- Job: carries the rotor of a hollow robot joint and drives a gear cam in front, a brake disc and an encoder behind.
- Datum: front face of the front bearing, z toward the rear.
- Bearings: 30 x 42 x 7 at z = 0 to 7, and 30 x 37 x 4 at z = 31 to 35.
- Rotor: bore 38, bonded on, z = 13.5 to 30.5.
- Cam: 30 mm socket with its floor at z = -5.7, four M3 screws on a 24 mm circle.
- Brake disc: floats on a 26 mm square with 0.2 mm play, z = 39.3 to 40.8, and is fitted blind.
- Encoder hub: seats at z = 45.3, on a 0.3 mm shim over the shaft's end at z = 45, with a round 29.83 mm bore and four M2.5 screws on a 24 mm circle.
- A 16.6 mm tube turns inside at another speed.
- Load: 2.4 N m, 3,000 rpm, and up to about 174 N of thrust toward the rear.
- 600 a year.

Torque is small here; fits and threads in a thin wall decide the part. An 18 mm bore clears the tube by 0.7 mm all round and leaves a 6 mm wall at the nose, just enough for M3 threads with 1.5 mm on each side.

It is turned from toughened 42CrMo4. Both journals are ground to 30.01 mm in one holding, so they run true to each other. The front inner ring holds the rearward thrust by its press fit alone; the 33 mm shoulder behind it only stops the shaft from moving forward. The rotor slides on from the rear over 37.96 mm, which leaves room for glue, up to a 41 mm collar.

The square is milled on the tail, with its corners left turned at 29.8 mm to centre the encoder hub. The M2.5 threads sit in those corners; at the flats, 13 mm from the axis, they would break out. A 1 mm lead-in helps the square find the disc.

The model, in OpenSCAD:

```openscad
/* Motor shaft. The brief's datum, the front face of the front bearing, lies at z = 23 here; +z is toward the rear in both. */

$fn = 96;
eps = 0.01;

GLUE_GAP = 0.04;
JOURNAL_OVER = 0.01;
SLIP = 0.02;
LEAD_IN = 0.5;
EDGE = 0.3;
PITCH = [[2.5, 0.45], [3, 0.5]];
DRILL_PAST = 3;     // pitches of drilled hole under a blind thread
DRILL_POINT = 140;  // point angle
CAM_PCD = 24;
CAM_SCREWS = 4;
FRONT_BEARING = [30, 42, 7];  // 6806
FRONT_BEARING_Z = 23;
REAR_BEARING = [30, 37, 4];   // 6706
REAR_BEARING_Z = 54;
STACK_START = 36.5;
STACK_END = 53.5;
ROTOR_D = 47;
ROTOR_BORE = 38;
SHAFT_BORE = 18;
SHAFT_START = 17.3;
SHAFT_END = 68;
CAM_THREAD = 6.5;
SQUARE_AF = 26;
SQUARE_D = 29.8;
SQUARE_START = 60.5;
SQUARE_LEAD_IN = 1;
HUB_PCD = 24;
HUB_SCREW_ANGLES = [45, 135, 225, 315];
HUB_THREAD = 5;
SPRING_SEAT_Z = 59;
FRONT_BEARING_END = FRONT_BEARING_Z + FRONT_BEARING[2];

// [diameter, z] or [diameter, z, chamfer]: up the outside, then down the bore
SHAFT_PROFILE = [
    [FRONT_BEARING[0] - SLIP, SHAFT_START, LEAD_IN],
    [FRONT_BEARING[0] - SLIP, FRONT_BEARING_Z - 1],
    [FRONT_BEARING[0] + JOURNAL_OVER, FRONT_BEARING_Z],
    [FRONT_BEARING[0] + JOURNAL_OVER, FRONT_BEARING_END],
    [FRONT_BEARING[0] + 3, FRONT_BEARING_END],
    [FRONT_BEARING[0] + 3, STACK_START - 2],
    [ROTOR_BORE + 3, STACK_START - 2, EDGE],
    [ROTOR_BORE + 3, STACK_START],
    [ROTOR_BORE - GLUE_GAP, STACK_START],
    [ROTOR_BORE - GLUE_GAP, STACK_END - 0.5, LEAD_IN],
    [REAR_BEARING[0] + 2, STACK_END - 0.5],
    [REAR_BEARING[0] + 2, REAR_BEARING_Z],
    [REAR_BEARING[0] + JOURNAL_OVER, REAR_BEARING_Z],
    [REAR_BEARING[0] + JOURNAL_OVER, SPRING_SEAT_Z - 0.5],
    [SQUARE_D, SPRING_SEAT_Z],
    [SQUARE_D, SHAFT_END, SQUARE_LEAD_IN],
    [SHAFT_BORE, SHAFT_END, EDGE],
    [SHAFT_BORE, SHAFT_START, EDGE]
];

function toward(a, b, distance) = a + (b - a) * distance / norm(b - a);

// The turned outline as [radius, z], with its chamfers cut.
function chamfered(profile) =
    let (n = len(profile), loop = [for (p = profile) [p[0] / 2, p[1]]])
    [for (k = [0 : n - 1])
        each (len(profile[k]) == 2
            ? [loop[k]]
            : [toward(loop[k], loop[(k + n - 1) % n], profile[k][2]),
               toward(loop[k], loop[(k + 1) % n], profile[k][2])])];

// A blind tapped hole, from z = 0 down.
module tapped_hole(thread, depth) {
    pitch = lookup(thread, PITCH);
    core = (thread - pitch) / 2;
    floor_z = depth + DRILL_PAST * pitch;
    point = core / tan(DRILL_POINT / 2);
    rotate_extrude()
        polygon([[0, eps], [thread / 2, eps], [thread / 2, -depth],
                 [core, -depth], [core, -floor_z], [0, -floor_z - point]]);
}

// It drives the friction disc.
module square_end() {
    top = SQUARE_AF - 2 * (SQUARE_LEAD_IN + eps);
    hull() {
        translate([-SQUARE_AF / 2, -SQUARE_AF / 2, SQUARE_START - eps])
            cube([SQUARE_AF, SQUARE_AF, SHAFT_END - SQUARE_LEAD_IN - SQUARE_START + eps]);
        translate([-top / 2, -top / 2, SQUARE_START])
            cube([top, top, SHAFT_END - SQUARE_START + eps]);
    }
    cylinder(d = ROTOR_D, h = SQUARE_START);
}

difference() {
    intersection() {
        rotate_extrude() polygon(chamfered(SHAFT_PROFILE));
        square_end();
    }
    for (k = [0 : CAM_SCREWS - 1])
        rotate([0, 0, k * 360 / CAM_SCREWS])
            translate([CAM_PCD / 2, 0, SHAFT_START])
                rotate([180, 0, 0]) tapped_hole(3, CAM_THREAD);
    for (a = HUB_SCREW_ANGLES)
        rotate([0, 0, a])
            translate([HUB_PCD / 2, 0, SHAFT_END])
                tapped_hole(2.5, HUB_THREAD);
}
```
